Two upright legs hold the axle of a twin steered wheel under a hand-guided machine; each takes half of 4.3 kN. Taking the axle's centre as datum, the flat plate to which the leg is joined lies 150 mm above and the floor 125 mm below. The axle is 25 mm thick, and end caps of 50 mm diameter clamp the leg from outside against a 32 mm spacer inside; the leg's inner face is 118 mm from the middle, 19 mm from the tyre. When the wheels are turned on the spot they scrub with up to 3 kN sideways at the floor, shared by both legs. The machine works outdoors, and 300 legs are needed yearly.

Sideways scrub decides the section, since the vertical load is small. The axle is clamped between the legs, so they bend like a portal: 1.5 kN each over 150 mm gives about 1,500 N × 75 mm = 113 N·m at top and bottom. A shank 40 mm wide and 12 mm thick then sees 117 MPa. In S355 that leaves room for kerbs.

The leg is one laser-cut 12 mm plate, welded under the plate above by its square top end. Below, it widens to a round foot of 130 mm, which gives the end cap and spacer a flat seat and ends 60 mm above the floor. The foot also has two 12 mm holes, 45 mm either side of the axle.

The 25 mm axle bore is reamed in line through both legs after welding, because weld distortion would otherwise set the axle askew.

The model, in FreeCAD:

```python
"""Fork leg, drawn flat: y runs up from the floor, so the axle's centre is at y = 125 and the plate above at y = 275; z runs through the thickness."""

from math import sqrt

import FreeCAD as App
import Part
from FreeCAD import Vector

SIDES = (-1, 1)
AXLE_D = 25
REAR_D = 250
FORK_T = 12
FORK_W = 40
FORK_FOOT = 65
CROWN_Z = 275


def feet(at, half):
    return [(at[0] + s * half, at[1]) for s in SIDES]


def holes(d, *centres):
    """Holes right through, square to a plane."""
    return [Part.makeCylinder(d / 2, FORK_T + 2, Vector(x, y, -1)) for x, y in centres]


# Round foot, running into the straight leg
half = FORK_W / 2
axle_y = REAR_D / 2
join_y = axle_y + sqrt(FORK_FOOT**2 - half**2)

left = Vector(-half, join_y, 0)
right = Vector(half, join_y, 0)
foot = Part.Arc(left, Vector(0, axle_y - FORK_FOOT, 0), right).toShape()
leg = Part.makePolygon([right, Vector(half, CROWN_Z, 0), Vector(-half, CROWN_Z, 0), left])

part = Part.Face(Part.Wire([foot] + leg.Edges)).extrude(Vector(0, 0, FORK_T))
part = part.cut(holes(AXLE_D, (0, axle_y)))
part = part.cut(holes(12, *feet((0, axle_y), 45)))

result = part
Part.show(result)
```
